Three upright posts guide a pallet robot's lifting platform, each through a 25 mm ball bush that is 59 mm long and travels 80 mm. With z = 0 on the ground plate that the post stands on, the bush's underside must stop at z = 30 on the way down, and a 30 mm washer on the post's top must stop a ledge at z = 176 on the way up, each with 7 kN. The plate is 11 mm thick, with a 16 mm bore and three countersunk M6 × 25 screws from below on a 34 mm circle; side load is 1,270 N at the bush's middle, the air carries cardboard dust, and 600 posts are needed a year.

Balls run straight on the rod, so it has to be hard: 100Cr6, turned and tapped soft, hardened along the rod, then ground. Rod, pilot and the foot's underside are ground in one holding, so the rod stands true to the plate's bore and square to the plate. The wheel can't finish a sharp corner, and the radius that it would leave at the pilot would catch the bore's edge and hold the foot off the plate. So rod and pilot each meet the foot in an undercut 2 mm wide and 0.3 mm deep with a 0.6 mm radius. Both undercuts also run 0.2 mm into the foot, or their own radius would stand about 0.07 mm proud at the edges of the plate's bore and of the bush.

The rod is 25 mm to h6 and ends at z = 176. At full lift the bush's middle is 110 mm above the foot, so 1,270 N gives 139 N m, or 98 MPa at the rod's root, where the undercut leaves 24.4 mm; the full 25 mm would see 91 MPa.

The foot is 48 mm across and 30 high, and its top is the lower stop, so no separate stop is needed. Its width also steadies the joint: the 177 N m at the plate loads the worst M6 with about 3.4 kN. The pilot is 9 mm long and stays inside the 11 mm plate; between undercut and chamfer, 6.5 mm of it fits the bore.

An M8 thread, 20 deep, in the top holds the upper stop's washer. At 7 kN the screw sees about 190 MPa.

The part in FreeCAD (millimetres):

```python
"""Guide post. Its foot is the lift's lower stop."""

import math
import FreeCAD as App
import Part
from FreeCAD import Vector

CLEARANCE = 28
PLATE_T = 6
BASE_TOP = CLEARANCE + PLATE_T
SEAT_H = 45
STROKE = 80
LIFT_PLATE_Z = BASE_TOP + SEAT_H
LIFT_PLATE_T = 11
LIFT_TOP = LIFT_PLATE_Z + LIFT_PLATE_T
SLIDER_L = 59
SLIDER_FLANGE_T = 8
SLIDER_Z = 128
LEDGE_T = 6
LEDGE_GAP = 1
LEDGE_TOP = SLIDER_L - SLIDER_FLANGE_T + LEDGE_GAP + LEDGE_T
FOOT_D, FOOT_PILOT, FOOT_PILOT_L, FOOT_PCD, ROD_D = 48, 16, 9, 34, 25
UNDERCUT_W, UNDERCUT_DEEP, UNDERCUT_SUNK, UNDERCUT_R = 2, 0.3, 0.2, 0.6  # room for the grinding wheel's edge
FOOT_H = SLIDER_Z - SLIDER_FLANGE_T - LIFT_TOP
GUIDE_POST_H = SLIDER_Z + LEDGE_TOP + STROKE - LIFT_TOP
PITCH = {3: 0.5, 4: 0.7, 5: 0.8, 6: 1, 8: 1.25, 10: 1.5, 12: 1.75}
SEAT_TAP = 20
POST_TAP = 16


def polar(r, angle):
    return r * math.cos(math.radians(angle)), r * math.sin(math.radians(angle))


def bolt_circle(pcd, count, start=0):
    return [polar(pcd / 2, start + k * 360 / count) for k in range(count)]


def section(*points):
    """Half section of a round piece about z, as (diameter, z) corners."""
    corners = [Vector(d / 2, 0, z) for d, z in points]
    return Part.Face(Part.makePolygon(corners + corners[:1]))


def blind_thread(m, depth):
    """A tapped hole down from z = 0, drilled three pitches deeper, with the drill's point."""
    core, floor = m - PITCH[m], -depth - 3 * PITCH[m]
    half = section((0, 0), (m, 0), (m, -depth), (core, -depth), (core, floor), (0, floor - 0.3 * core))
    return half.revolve(Vector(0, 0, 0), Vector(0, 0, 1), 360)


def undercut(d, face, way):
    """From a ground shaft to the face that it stands on, as (diameter, z) corners; the shaft points up (1) or down (-1)."""
    floor, sunk = d - 2 * UNDERCUT_DEEP, face - way * UNDERCUT_SUNK
    return [(d, face + way * UNDERCUT_W), (floor, face + way * UNDERCUT_W / 2), (floor, sunk), (floor + 1.6, sunk), (floor + 2, face)]


PILOT_UNDERCUT, ROD_UNDERCUT = undercut(FOOT_PILOT - 0.04, 0, -1), undercut(ROD_D, FOOT_H, 1)
POST_FOOT = [(FOOT_PILOT - 1.04, -FOOT_PILOT_L), (FOOT_PILOT - 0.04, 0.5 - FOOT_PILOT_L), *PILOT_UNDERCUT, (FOOT_D, 0)]
POST_ROD = [(FOOT_D, FOOT_H), *ROD_UNDERCUT[::-1], (ROD_D, GUIDE_POST_H - 1), (ROD_D - 2, GUIDE_POST_H)]

half = section((0, -FOOT_PILOT_L), *POST_FOOT, *POST_ROD, (0, GUIDE_POST_H))
post = half.revolve(Vector(0, 0, 0), Vector(0, 0, 1), 360)
circles = [e for e in post.Edges if isinstance(e.Curve, Part.Circle)]
corners = [
    e
    for e in circles
    for d, z in (PILOT_UNDERCUT[2], ROD_UNDERCUT[2])
    if abs(e.Curve.Radius - d / 2) < 1e-4 and abs(e.Curve.Center.z - z) < 1e-4
]
post = post.makeFillet(UNDERCUT_R, corners)
for x, y in bolt_circle(FOOT_PCD, 3):
    tap = blind_thread(6, POST_TAP).rotated(Vector(0, 0, 0), Vector(1, 0, 0), 180)
    post = post.cut(tap.translated(Vector(x, y, 0)))
post = post.cut(blind_thread(8, SEAT_TAP).translated(Vector(0, 0, GUIDE_POST_H)))

result = post
Part.show(result)
```
